Lower right leg of a walking robot, 20 a year, used outdoors. Datum is the knee axis: x outward, y rearward, z up.

- Thigh: x −14 to 26, folds back 0 to 130°. Knee shaft 30, with a 34 shoulder outside; M6 screw from inside.
- Two knee rods, thrust face x −27, middles 5.1 beyond, on 12 mm headed pins at (y, z) = (−19, 40.8) and (19, −40.8): 3.9 kN each, opposed, for 150 N m.
- Two ankle drives, 66 x 50, pilot 45, six M3 on 53: axis (−8, −80), mounting face x 8, output outward; axis (−17, −151), face x −8, output inward. The upper one's crank reaches 49.
- Ankle axis z −280: cross 28 wide, bushes 10 outside, thrust gap 1.1.
- Stop pads: 30 x 12 at y −22, z −30; 17 x 8 at y −24 and 21, z −234.
- Cover, M3: (−26, −44) outside; (−20, −204) both sides. Cable clip, M3: (−23, −18) inside.
- A 4 mm cable crosses between the drives.

One milled piece of 7075 joins knee, both drives and ankle. The pressed rod pins settle the alloy, since they load their holes' mouths to about 230 MPa.

The middle is a spine 26 thick with two round pockets, one from each side. Each leaves a 5 mm wall for its drive and a 3 mm rim round it. Across a pocket, rims and wall have a section modulus of about 7,600 mm³, so 150 N m gives 20 MPa.

At the knee the spine forks, with 1 mm beside the thigh on each side. The outer cheek is 7 thick. The inner one is 12, because it is also the double lever for the rods; its pin heads lie flush, clear of the thigh. The fork's floor drops from z −30 to −42 at the back, where the thigh folds in. The front part carries the knee pad.

The ankle's cheeks are 6.9 thick. The cable lies in a slot that opens forward, so a finished harness can be laid in.

The part in build123d (millimetres):

```python
"""Right shank frame. It is drawn as the left one, with x outward, and mirrored at the end, so that outward is -x in the result."""

import math
from functools import cache
from build123d import *

SHANK = 280
MESH_EFFICIENCY = 0.96  # of one planetary stage
PILOT_H = 2  # height of the housing's spigot, and depth of the output's recess in its link
FLANGE_T = 5
ENCODER_WALL = 1.5
COIL_GAP = 2
HUB_GAP = 1
LINER_SUNK = 0.3
FIRST_FACE, FIRST_PIN_L = 4, 8  # the first stage of the small drive
SHIELD_LIP = 0.6
HOLDER = (13, 2.5)
BOARD_T = 1.6
SLIP = 0.04
PIN_PRESS = 0.03  # interference of the knee pins and of the plain bushes
LEAD_IN = 0.4
PITCH = {2: 0.4, 2.5: 0.45, 3: 0.5, 4: 0.7, 5: 0.8, 6: 1, 8: 1.25, 12: 1.5}  # ISO metric coarse, and the glands' fine thread
CORE = {2: 1.6, 2.5: 2.05, 3: 2.5, 4: 3.3, 5: 4.2, 6: 5, 8: 6.8, 12: 10.5}
CLEAR = {2: 2.2, 2.5: 2.9, 3: 3.4, 4: 4.5, 5: 5.5, 6: 6.6, 8: 9}
HEAD = {2: 3.8, 2.5: 4.5, 3: 5.5, 4: 7, 5: 8.5, 6: 10, 8: 13}  # ISO 4762


class Connector:
    """A keyed socket and its plug. pins: x and hole of each pole that goes through the board."""

    def __init__(self, width, depth, nose, grip, pins=(), name=None, amps=None):
        self.width, self.depth, self.nose, self.grip, self.pins, self.name, self.amps = width, depth, nose, grip, pins, name, amps
        self.wall, self.corner = (1, 2.5) if depth > 6 else (0.6, 1)


NARROW_BUS = Connector(16, 7, 4, 5.5, [(-5.2, 1.6), (5.2, 1.6), (-1.1, 0.9), (1.1, 0.9)], "Narrow", 30)
NARROW_PHASES = Connector(13, 5, 2, 1.6, [(x, 1.6) for x in (-4, 0, 4)], amps=20)


class DriveSize:
    """The sizes of one family of drives, and the levels that follow from them."""

    stages, sun, planet, shift = 1, 12, 36, 0.35  # the profile shift is plus on the sun, minus on planets and ring
    sunk, cage, relief, planet_holes, hollow, gap_pad, clip_posts = 0, 5, 1.3, 0, 0, None, ()
    lead, strands = 1.4, 1  # a phase's PTFE leads, 0.75 mm2

    def __init__(self, **sizes):
        vars(self).update(sizes)
        self.ring = self.sun + 2 * self.planet
        self.step = 1 + self.ring / self.sun  # the ratio of one stage
        self.rated, self.peak = (math.floor(torque * (self.step * MESH_EFFICIENCY) ** self.stages) for torque in self.motor)
        self.out_z = self.plate + 1 + PILOT_H  # the output's face
        self.wall_z = -self.sunk - self.bearing[2]
        self.spigot_z = max(PILOT_H, 1.4 - self.sunk)
        self.dowel_l = FLANGE_T - 1 - self.wall_z
        self.thread = self.bearing[0] - 1
        self.nut_z = self.wall_z - self.nut[1]
        self.carrier_z = self.nut_z - 0.5
        self.plate_z = self.carrier_z - self.face - 1
        self.cage_z = self.plate_z - self.cage
        self.first_z = self.cage_z - 0.3 - FIRST_PIN_L  # the first stage's planets stand on this level
        self.shield_z = self.first_z - 0.2
        self.sun_z, self.teeth_z, self.rear_z, self.post_z = [
            (self.carrier_z - 0.3, self.plate_z + 0.3, self.cage_z, self.cage_z),
            (self.first_z + FIRST_FACE, self.shield_z, self.shield_z - SHIELD_LIP - self.rear[2], self.cage_z + self.post),
        ][self.stages - 1]  # where the sun's and the ring's teeth end, the rear bearing stands, and the carrier screws bear
        self.stack_z = self.wall_z - FLANGE_T - COIL_GAP - self.coil
        self.hub_z = self.stack_z - self.stack - self.coil - HUB_GAP
        self.rotor_z = self.hub_z - self.hub
        self.holder_z = self.rotor_z + HOLDER[1]
        self.board_z = self.rotor_z - 3.3 - BOARD_T  # also the housing's end
        self.floor_z = self.floor - self.length
        self.planet_circle = self.module * (self.sun + self.planet)
        self.sun_d, self.planet_d = self.module * (self.sun + 2 + 2 * self.shift), self.module * (self.planet + 2 - 2 * self.shift)
        self.ring_bore = round(self.module * (self.ring + 3), 1)
        self.flange_d = self.bore - 0.6
        self.can_d = self.bore - 1
        self.board_d = self.bore - 1
        self.room_d = self.bore - 4  # inside the cover
        self.cover_circle = (self.d + self.bore) / 2
        self.socket_y = self.bore / 2 - 13
        self.recess_d = self.nut[0] + 2 * ENCODER_WALL + 1
        self.lanes = [x + (k - (self.strands - 1) / 2) * (self.lead + 0.2) for x, _ in self.phases.pins for k in range(self.strands)]  # x of each phase lead
        self.lane_r = self.bore / 2 + LINER_SUNK + self.lead / 2 + 0.2
        self.notch = self.lanes[-1] + self.lead / 2 + 2.3, self.stator[0] / 2 + 1.5  # half the width of the flange's notch for the leads, and where it begins


SMALL = DriveSize(name="Small", d=66, bore=58.2, length=50, module=0.4, face=8, plate=5, pilot=45, mount=3, mount_l=12, mount_circle=53, out=4, out_circle=21, out_d=34, hollow=12, stages=2, sun=24, planet=30, shift=0,
                  bearing=(30, 42, 10), sunk=-4, nut=(35, 3, 0.5), relief=1.1, nose=(4, 8, 3), rear=(15, 21, 4), needle=(4, 8, 8), pin_l=32, cage=4, post=2.5, post_l=16, post_circle=22, post_d=7, face_bay=(27, 28, 6),
                  stator=(38, 51.4), stack=18, coil=2.5, iron=1.2, hub=2, floor=1.5, cover_l=8,
                  bus=NARROW_BUS, phases=NARROW_PHASES, phase_y=-23, sensor_at=(-19, -9), motor=(0.65, 2.1), speed=570)
BRACKET_T = 12
STOP_PAD = (17, 8)
ANKLE_STOP_AT = 46
ANKLE_LANDS = (-24, 21)  # the shank's front and back where the foot's horns meet it
SHANK_ROUND = 0.5
KNEE_CRANK, KNEE_LEVER = 45, 25  # the cranks of the two opposite rods, and their angle to the straight leg
KNEE_PIN = 12
KNEE_PIN_HEAD = (13.6, 2)
KNEE_EYE = 12
KNEE_BEARING = (30, 47, 9)  # 6906
KNEE_FLOOR, KNEE_SHIM_SUNK = -30, 0.5  # the floor of the shank's fork, and the shim's pocket in its inner cheek
KNEE_STEP = (-42, -12)  # the fork's lower floor, and where it begins
KNEE_X = (-27, -15, 27, 34)  # faces of the shank's two cheeks
KNEE_SHOULDER = 34
SPINE = 13  # half the shank frame's width
SHANK_R = SMALL.d / 2 + 3.5
ANKLE_DRIVES = [(-8, -80), (-17, -151)]  # y and z of the upper and the lower drive
CROSS_X = 14
FORK_X, FORK_SLOT = 22, 36
BUSH = (8, 10, 7.5)
THRUST = 1.1  # a bush's flange, and its end play
SHANK_COVER_SCREWS = [(-26, -44, 1), (-20, -204, 1), (-20, -204, -1)]
SHANK_CABLE_SLOT, SHANK_SLOT_R = (-41, -112), 3.5  # its round end; it opens to the front
SHANK_HOLE = (15.5, -119, 10)  # y, z and diameter of the tooling hole between the two drives


def polar(radius, angle):
    return radius * math.cos(math.radians(angle)), radius * math.sin(math.radians(angle))


def ring_of(diameter, count, start=0):
    """The points of a bolt circle."""
    return [polar(diameter / 2, start + 360 * k / count) for k in range(count)]


def rounded(*corners):
    """A polygon through (u, v) or (u, v, radius)."""
    with BuildSketch(mode=Mode.PRIVATE) as sketch:
        with BuildLine():
            Polyline(*[c[:2] for c in corners], close=True)
        make_face()
        for u, v, radius in (c for c in corners if len(c) > 2 and c[2]):
            fillet(sketch.vertices().sort_by_distance((u, v, 0))[0], radius)
    face = sketch.face()
    return face if face.normal_at().Z > 0 else -face


def both_sides(*corners):
    """A polygon that is symmetric about the sketch's upright, from its right half."""
    return rounded(*corners, *[(-c[0], *c[1:]) for c in reversed(corners)])


def belt(*wheels):
    """The outline that a belt takes anticlockwise round circles (u, v, radius); a negative radius is a hollow."""
    runs = []
    for (u0, v0, r0), (u1, v1, r1) in zip(wheels, wheels[1:] + wheels[:1]):
        way = math.atan2(v1 - v0, u1 - u0) - math.asin((r1 - r0) / math.hypot(u1 - u0, v1 - v0))
        out = Vector(math.sin(way), -math.cos(way))
        runs.append((Vector(u0, v0) + out * r0, Vector(u1, v1) + out * r1))
    with BuildSketch(mode=Mode.PRIVATE) as sketch:
        with BuildLine():
            for (a, b), (c, _) in zip(runs, runs[1:] + runs[:1]):
                Line(a, b)
                if (c - b).length > 1e-6:
                    TangentArc(b, c, tangent=b - a)
        make_face()
    return sketch.face()


def along_x(x):
    """Sketch plane across x: u is y, v is z."""
    return Plane.YZ.offset(x)


def along_y(y):
    """Sketch plane across y: u is x, v is z; it faces forward."""
    return Plane.XZ.offset(-y)


DOWN = (Align.CENTER, Align.CENTER, Align.MAX)
OVER = Rot(0, 180, 0)


def facing(origin, way, up=None):
    """A place at origin whose z points along way, and whose y points along up."""
    up = Vector(up or ((0, 1, 0) if abs(way[2]) > 0.9 else (0, 0, 1)))
    return Plane(origin, x_dir=up.cross(Vector(way)), z_dir=way).location


def spots(points, z=0, under=False):
    """Places on the level z, looking up or down."""
    return [Pos(x, y, z) * (OVER if under else Rot()) for x, y in points]


def drill(places, diameter, depth):
    with Locations(*places):
        Cylinder(diameter / 2, depth, align=DOWN, mode=Mode.SUBTRACT)


def tap(places, size, depth, through=0):
    """Tapped holes: blind ones are drilled three pitches deeper, others through the thickness given."""
    drill(places, size, depth)
    if through != depth:
        drill(places, CORE[size], through or round(depth + 3 * PITCH[size], 1))


def counterbore(places, size, thickness):
    """Holes in which cap screws lie flush."""
    drill(places, CLEAR[size], thickness)
    drill(places, HEAD[size] + 0.5, size)


def seat(places, diameter, depth):
    """Bores with a lead-in."""
    drill(places, diameter, depth)
    with Locations(*places):
        Cone(diameter / 2, diameter / 2 + LEAD_IN, LEAD_IN, align=DOWN, mode=Mode.SUBTRACT)


def slab(outline, plane, start, end, mode=Mode.ADD):
    """Extrudes an outline between two levels of along_x, along_y or along_z."""
    extrude(plane(start) * outline, amount=abs(end - start), dir=(plane(end).origin - plane(start).origin).normalized(), mode=mode)


def disc(u, v, radius):
    return Face(Wire.make_circle(radius, Plane((u, v, 0))))


def corners_at(builder, axis, level):
    """The edges that run along x and have their middles at a level."""
    return builder.edges().filter_by(Axis.X).filter_by_position(axis, level - 0.01, level + 0.01)


OUT = (1, 0, 0)
IN = (-1, 0, 0)
BELOW = (0, 0, -1)


def mount_points(s):
    return ring_of(s.mount_circle, 6)


def drive_seat(s, place):
    """Cuts the pilot bore and the six counterbored holes that carry a drive."""
    seat([place * OVER], s.pilot, s.plate)
    counterbore([place * spot for spot in spots(mount_points(s), s.plate)], s.mount, s.plate)


ANKLE_SEATS = [facing((side * (SPINE - SMALL.plate), y, z), (side, 0, 0), (0, SHANK_CABLE_SLOT[0] - y, SHANK_CABLE_SLOT[1] - z)) for side, (y, z) in zip((1, -1), ANKLE_DRIVES)]
LEVERS = ring_of(2 * KNEE_CRANK, 2, 90 + KNEE_LEVER)  # the knee pins on the shank
SHANK_COVER_PLACES = [facing((KNEE_X[3] if z > -100 else side * SPINE, y, z), (side, 0, 0)) for y, z, side in SHANK_COVER_SCREWS]
FORK_R = 14
SHANK_CLIP = facing((KNEE_X[0], -23, -18), IN, BELOW)


def knee_pin_seats(places):
    """Each pin is pressed in from the back, until its head lies in the counterbore."""
    drill(places, KNEE_PIN - PIN_PRESS, BRACKET_T)
    drill(places, KNEE_PIN_HEAD[0] + 0.4, KNEE_PIN_HEAD[1])


@cache
def make_left_shank_frame():
    """A spine with a pocket for each ankle drive, forked at the knee and at the ankle. The inner cheek is the knee's double lever."""
    (upper, lower), room, ring, end = ANKLE_DRIVES, SMALL.d / 2 + 0.5, SHANK_R, FORK_SLOT + SHANK_ROUND - SHANK
    cheek, (slot_y, slot_z), (front, back), land = [(-32, -62, 6), (0, -50, 6), (0, 0, 25)], SHANK_CABLE_SLOT, ANKLE_LANDS, ANKLE_STOP_AT + STOP_PAD[1] - SHANK
    spine = belt((*upper, ring), (*LEVERS[1], -8), (0, 0, 20), (*upper, ring), (*lower, ring), (front - 40, land, -40), (front + SHANK_ROUND, end, SHANK_ROUND), (back - SHANK_ROUND, end, SHANK_ROUND), (back, land, 0))
    lever = belt(cheek[0], (*LEVERS[1], KNEE_EYE), (0, 0, 22), (*LEVERS[0], KNEE_EYE))
    with BuildPart() as frame:
        slab(spine, along_x, -SPINE, SPINE)
        slab(belt(*cheek), along_x, KNEE_X[1], KNEE_X[3])
        slab(lever, along_x, KNEE_X[0], KNEE_X[1])
        slab((spine & lever).face(), along_x, KNEE_X[1], -SPINE)
        slab(belt((-7, 48 - SHANK, 7), (0, -SHANK, FORK_R), (7, 48 - SHANK, 7)), along_x, -FORK_X, FORK_X)
        for floor, start in ((KNEE_FLOOR, -50), KNEE_STEP):  # the knee's fork, stepped so that the thigh folds into it
            slab(rounded((KNEE_X[1], floor, 5), (KNEE_X[2], floor, 5), (KNEE_X[2], 60), (KNEE_X[1], 60)), along_y, start, 50, Mode.SUBTRACT)
        slab(both_sides((CROSS_X + THRUST, -SHANK - 20), (CROSS_X + THRUST, FORK_SLOT - SHANK, 5)), along_y, -40, 40, Mode.SUBTRACT)
        slab(disc(*upper, room), along_x, KNEE_X[0], SPINE - SMALL.plate, Mode.SUBTRACT)
        slab(belt((*upper, room), (upper[0] + 24, upper[1] + 30, 8)), along_x, SPINE, KNEE_X[3], Mode.SUBTRACT)  # room for the crank
        fillet([corners_at(frame, Axis.X, sum(faces) / 2).sort_by(Axis.Z)[0] for faces in ((SPINE, KNEE_X[3]), (KNEE_X[0], -SPINE))], SHANK_ROUND)  # the cheeks' points
        slab(disc(*lower, room), along_x, SMALL.plate - SPINE, SPINE, Mode.SUBTRACT)
        for side in (1, -1):
            slab(belt((-5, -197, 8), (-6, -211, 8), (10, -213, 6), (11, -186, 6)), along_x, side * 2, side * SPINE, Mode.SUBTRACT)
        slab(belt((slot_y, slot_z, SHANK_SLOT_R), (slot_y - 20, slot_z, SHANK_SLOT_R)), along_x, -SPINE, SPINE, Mode.SUBTRACT)
        fillet([corners_at(frame, Axis.Z, slot_z + side * SHANK_SLOT_R).sort_by(Axis.Y)[0] for side in (1, -1)], SHANK_ROUND)
        drill([facing((SPINE, *SHANK_HOLE[:2]), OUT)], SHANK_HOLE[2], 2 * SPINE)
        for place in ANKLE_SEATS:
            drive_seat(SMALL, place)
        seat([facing((KNEE_X[3], 0, 0), OUT)], KNEE_SHOULDER, KNEE_X[3] - KNEE_X[1] + KNEE_SHIM_SUNK)
        drill([facing((KNEE_X[1], 0, 0), OUT)], KNEE_BEARING[0] + SLIP, 3)
        counterbore([facing((KNEE_X[0], 0, 0), IN)], 6, 9)
        knee_pin_seats([facing((KNEE_X[1], *pin), OUT) for pin in LEVERS])
        drill([facing((FORK_X, 0, -SHANK), OUT)], BUSH[1], 2 * FORK_X)
        tap([*SHANK_COVER_PLACES, SHANK_CLIP], 3, 7)
    return frame.part


result = mirror(make_left_shank_frame(), Plane.YZ)
```
